Between a reducer's head and its motor adapter goes a housing that also gives three planet gears their fixed ring. From its lower end at z = 0, the planets (27 teeth, module 0.6, 10 mm wide) are centred at z 18 and circle 13.5 mm from the axis about an 18-tooth sun; spigots of 54.01 mm, 10 long, enter at both ends of the 36 mm between the neighbours' 61 mm shoulders, with M4 threads at 0°, 90°, 180° and 270°, 6 mm in from each shoulder. The ring takes 32 N m at peak in either direction, in grease, with sun, ring and output held to one axis; the yearly need is 400.

Sun and planets fix the ring at 18 + 2 × 27 = 72 teeth. Cutting them straight into the housing wall saves a separate ring and the fit that would let it sit off centre.

The tube is toughened 42CrMo4, turned and then broached. At peak each planet presses the ring with about 490 N. Its hollow flanks spread that to roughly 650 MPa, so the teeth stay as broached.

The toothed part is 15 mm long, between two sockets 54 mm across and 10.5 mm deep. The sockets are wider than the tooth roots, so the broach passes through. They are ground on a mandrel in the teeth, and both spigots then centre on the ring.

The outside is 61 mm, flush with the neighbours. Eight radial holes are countersunk so that the M4 heads lie 0.3 mm below the surface.

The model, in FreeCAD:

```python
"""Reducer body."""

import math
import FreeCAD as App
import Part
from FreeCAD import Vector

CLEAR = {2: 2.4, 2.5: 2.9, 4: 4.5, 5: 5.5, 6: 6.6}  # ISO 273 clearance holes
CONE_HEAD = 2.24  # ISO 10642 head over thread diameter
EDGE = 0.5
SMALL_EDGE = 0.3
PRESSURE_ANGLE = 20
STAGE_MODULE = 0.6
SUN_TEETH = 18
PLANET_TEETH = 27
STAGE_BACKLASH = 0.008
RING_TEETH, RING_TIP_RELIEF = SUN_TEETH + 2 * PLANET_TEETH, 0.2  # the ring's bore is opened so much, to clear the planets' root fillets
BODY_D = 61
BODY_L = 36
RADIAL_SCREW = 4
RADIAL_SCREWS = 4
RADIAL_FROM_END = 6
RADIAL_SUNK = 0.3
SPIGOT_D = 54
SOCKET_L = 10.5


def evenly(count, start=0):
    return [start + 360 * k / count for k in range(count)]


RADIAL_ANGLES = evenly(RADIAL_SCREWS)
RADIAL_ROWS = (RADIAL_FROM_END, BODY_L - RADIAL_FROM_END)
RADIAL_HOLE_DEPTH = (BODY_D - SPIGOT_D) / 2 + 3
RING_BORE = STAGE_MODULE * (RING_TEETH - 2) + RING_TIP_RELIEF
BODY_OUTSIDE = [(BODY_D, 0, SMALL_EDGE), (BODY_D, BODY_L, SMALL_EDGE)]
BODY_INSIDE = [(SPIGOT_D, 0, EDGE), (SPIGOT_D, SOCKET_L), (RING_BORE, SOCKET_L, EDGE),
               (RING_BORE, BODY_L - SOCKET_L, EDGE), (SPIGOT_D, BODY_L - SOCKET_L), (SPIGOT_D, BODY_L, EDGE)]


def chamfered(corners):
    """The (radius, z) points of a closed contour, with its chamfers cut."""
    points = []
    for k, (d, z, *size) in enumerate(corners):
        if not size:
            points.append((d / 2, z))
            continue
        for other in (corners[k - 1], corners[(k + 1) % len(corners)]):
            dr, dz = (other[0] - d) / 2, other[1] - z
            share = size[0] / math.hypot(dr, dz)
            points.append((d / 2 + share * dr, z + share * dz))
    return points


def polygon_face(points):
    return Part.Face(Part.makePolygon(points + points[:1]))


def half_section(outside, inside):
    """The face that a turned piece is revolved from."""
    return polygon_face([Vector(r, 0, z) for r, z in chamfered([*outside, *inside[::-1]])])


def radial(angle, radius, z):
    """A place on a round face, with its z axis pointing outward."""
    turn = App.Placement(Vector(0, 0, 0), App.Rotation(Vector(0, 0, 1), angle))
    return turn * App.Placement(Vector(radius, 0, z), App.Rotation(Vector(0, 1, 0), 90))


def half_tooth(module, teeth, backlash, r):
    """Half the angle that an involute tooth fills at radius r, in radians."""
    alpha = math.radians(PRESSURE_ANGLE)
    at_r = math.acos(min(1, module * teeth / 2 * math.cos(alpha) / r))
    return (math.pi * module / 2 - backlash) / (module * teeth) + math.tan(alpha) - alpha - math.tan(at_r) + at_r


def ring_outline():
    """The outline of the broach for the inner teeth, with a gap on +x."""
    pitch_r = STAGE_MODULE * RING_TEETH / 2
    flank = [(r, half_tooth(STAGE_MODULE, RING_TEETH, -STAGE_BACKLASH, r)) for r in (pitch_r + STAGE_MODULE * share for share in (-0.9, -0.5, -0.1, 0.3, 0.75, 1.25))]
    gap = [(r, -a) for r, a in flank] + flank[::-1]
    return [Vector(r * math.cos(a + turn), r * math.sin(a + turn), 0) for turn in map(math.radians, evenly(RING_TEETH)) for r, a in gap]


def countersunk_hole(radius, sink_radius, depth):
    """The tool for a 90 degree countersunk hole down from z = 0, its cone running on 1 mm above."""
    hole = Part.makeCylinder(radius, depth, Vector(0, 0, -depth))
    sink = Part.makeCone(0, sink_radius + 1, sink_radius + 1, Vector(0, 0, -sink_radius))
    return hole.fuse(sink)


body = half_section(BODY_OUTSIDE, BODY_INSIDE).revolve(Vector(0, 0, 0), Vector(0, 0, 1), 360)
body = body.cut(polygon_face(ring_outline()).extrude(Vector(0, 0, BODY_L)))
screw_hole = countersunk_hole(CLEAR[RADIAL_SCREW] / 2, CONE_HEAD * RADIAL_SCREW / 2 + RADIAL_SUNK, RADIAL_HOLE_DEPTH)
for a in RADIAL_ANGLES:
    for z in RADIAL_ROWS:
        body = body.cut(screw_hole.transformed(radial(a, BODY_D / 2, z).toMatrix()))

result = body
Part.show(result)
```
